Bolted only by its front flange to a 2 mm scroll plate, the 6.1 kg motor of an air shower's blower would nod at its running speed of 2800 rpm, so its feet need a support. The feet cover 136 x 110 mm and have four holes for M6 bolts, 112 mm apart across the shaft and 90 along it, centred 90 mm behind the flange; their undersides lie 71 mm below the shaft's axis, with 0.5 mm of shims under them, and the flat stainless carrier that the support stands on lies 191.8 below the axis, with 130 mm free along the shaft between other fittings. The bolts go in from below and a spanner must reach their heads from the side; starting torque is 4.1 N m, the air is at 5 to 40 °C, and 600 supports are needed a year.

Between carrier and shims there are 191.8 - 71 - 0.5 = 120.3 mm to fill. A deep channel of 2 mm stainless 304, laser-cut, folded twice and stood on its two legs, does it in one piece, and its legs can be welded to the stainless carrier.

It is 150 mm wide, which leaves 142 mm flat between the folds for feet that measure 136. Its 120 mm length carries the whole 110 mm of each foot. The four bolt holes are 7 mm, so the flange can centre the motor and the feet follow.

A 70 mm round window in each leg lets a ratchet with a long 10 mm socket in to the bolt heads. They sit 19 mm above the window's upper edge, so a flat spanner doesn't reach them through it. It costs no strength that matters: half the motor's weight and the starting torque put 30 + 4.1 / 0.148 = 58 N on one leg, and beside the window 50 x 2 = 100 mm² remain, at 0.6 MPa. The bolts stand 18 mm inside the leg and bend it too, by 58 x 18 = 1044 N mm at most; on 50 x 2² / 6 = 33.3 mm³ that is 31 MPa, where 304 yields at about 210.

The model, in OpenSCAD:

```openscad
// Motor stool. Carries the motor, which on the scroll's side alone would nod at its running speed.
// Drawn upside down: the face under the shims lies on z = 0, centred between the four bolts, and the legs rise from it. The shaft runs along y.

$fn = 192;
eps = 0.01;

SHEET = 1.2;
PLATE = 2;
BASE_H = 35;
BLOWER_Z = 250;
FOOT_HOLE = 7;
FOOT_SHIM_T = 0.5;
AXIS_H = 71;
FOOT_PITCH = [112, 90];
STOOL_W = 150;
STOOL_L = 120;
STOOL_WINDOW_D = 70;
MOUNT_H = 20;

CRADLE_Z = BASE_H + SHEET + MOUNT_H;

module grid(pitch) {
    for (x = [-0.5, 0.5], y = [-0.5, 0.5])
        translate([x * pitch[0], y * pitch[1]])
            children();
}

module pierce(d, reach = 5) {
    cylinder(d = d, h = 2 * reach, center = true);
}

// Rectangle standing on y = 0, with its two lower corners rounded.
module trough(width, depth, r) {
    hull() {
        for (side = [-1, 1])
            translate([side * (width / 2 - r), r])
                circle(r);
        translate([-width / 2, r])
            square([width, depth - r]);
    }
}

// Section of a folded sheet, open at the top, with an inner bend radius of t.
module channel(width, depth, t = SHEET) {
    difference() {
        trough(width, depth, 2 * t);
        translate([0, t])
            trough(width - 2 * t, depth - t + eps, t);
    }
}

height = BLOWER_Z - AXIS_H - FOOT_SHIM_T - CRADLE_Z - PLATE;

module stool() {
    difference() {
        rotate([90, 0, 0])
            linear_extrude(STOOL_L, center = true)
                channel(STOOL_W, height, PLATE);
        grid(FOOT_PITCH)
            pierce(FOOT_HOLE);  // IEC 60072 frame 71
        translate([0, 0, height / 2])
            rotate([0, 90, 0])
                pierce(STOOL_WINDOW_D, STOOL_W);  // lets a ratchet with a long socket in
    }
}

stool();
```
